The operator of a laser cladding head sets the focus with this ring, often in gloves, and it must then stay put while the robot moves. It slides ±5 mm along a bare 6061 barrel 75.95 mm across and 43 mm long, and takes a lens group of about 0.3 kg with it through a 3 mm pin, 14 mm long. The pin crosses the barrel's 8 mm wall in a lengthwise slot and enters the lens's cell at radius 30 mm; in mid-travel it lies 21 mm below the barrel's top. Four tie rods alongside leave a radius of 47 mm free, but behind the barrel the head plate's flat face stands 42 mm from its axis. We build 40 heads a year.

The ring must slide freely, carry a pin and lock. It is turned from brass C360, as the lens's cell is, because dry aluminium galls on the aluminium barrel. It weighs 128 g, 87 g more than in aluminium.

The bore is 76 mm, which gives 0.05 mm of play on the barrel. Brass grows less than aluminium, but 40 K of warmth takes only 0.01 mm of that. At 18 mm long it is short for its bore: pushed at one side, 41.5 mm from the axis, it jams once friction passes 18 / (2 x 41.5) = 0.22, which dry metal does. The operator must push it with finger and thumb on opposite sides. In mid-travel it covers 9 to 27 mm below the barrel's top, so it stays on the barrel at both ends. The outside is 83 mm, 5.5 mm clear of the tie rods but only 0.5 mm clear of the head plate, with 1.5 mm chamfers for the fingers.

The 3.5 mm wall holds the pressed pin, whose inner end reaches 2.5 mm into the lens's cell. A quarter turn away, an M4 screw clamps against the barrel. The wall gives it five threads, enough to hold the lens group and the brass ring, 0.4 kg together. A plain steel tip would mark the barrel in time, and a burr of 0.05 mm takes up all the play and jams the ring, so the screw has a nylon tip; brass is as hard as the barrel. Pressed on with 100 N, at a friction of 0.15 on both sides of the barrel, it holds 2 x 0.15 x 100 = 30 N, against a weight of 4 N.

The part in OpenSCAD (millimetres):

```openscad
// Focus ring, where it sits in the head in mid-travel: z is the barrel's axis,
// the barrel's top lies at z = -181, and the head plate is toward +y.
// Slid by hand and locked by its screw; a pin takes the lens's cell along.
// Of brass, since aluminium would gall on the barrel.

$fn = 96;

FOCUS_BARREL_D = 76;
FOCUS_RING_D = 83;
FOCUS_RING_Z = -199;
FOCUS_RING_H = 18;
FOCUS_PIN_Z = -202;
FOCUS_PIN_D = 3;
FOCUS_LOCK_D = 4;
HOLE_DEPTH = 5;
INNER_CHAMFER = 0.3;
OUTER_CHAMFER = 1.5;
eps = 0.01;

// A hole down from the origin, open at the top.
module drilled(d, depth) {
    translate([0, 0, -depth])
        cylinder(d = d, h = depth + eps);
}

module band() {
    low = FOCUS_RING_Z - FOCUS_RING_H / 2;
    high = FOCUS_RING_Z + FOCUS_RING_H / 2;
    inner = FOCUS_BARREL_D / 2;
    outer = FOCUS_RING_D / 2;

    rotate_extrude($fn = 360)
        polygon([
            [inner + INNER_CHAMFER, low],
            [outer - OUTER_CHAMFER, low],
            [outer, low + OUTER_CHAMFER],
            [outer, high - OUTER_CHAMFER],
            [outer - OUTER_CHAMFER, high],
            [inner + INNER_CHAMFER, high],
            [inner, high - INNER_CHAMFER],
            [inner, low + INNER_CHAMFER]
        ]);
}

module focus_ring() {
    difference() {
        band();

        translate([0, FOCUS_RING_D / 2, FOCUS_PIN_Z])
            rotate([-90, 0, 0])
                drilled(FOCUS_PIN_D, HOLE_DEPTH);

        // for a screw with a nylon tip, which leaves no burr on the barrel
        translate([FOCUS_RING_D / 2, 0, FOCUS_RING_Z])
            rotate([0, 90, 0])
                drilled(FOCUS_LOCK_D, HOLE_DEPTH);
    }
}

focus_ring();
```
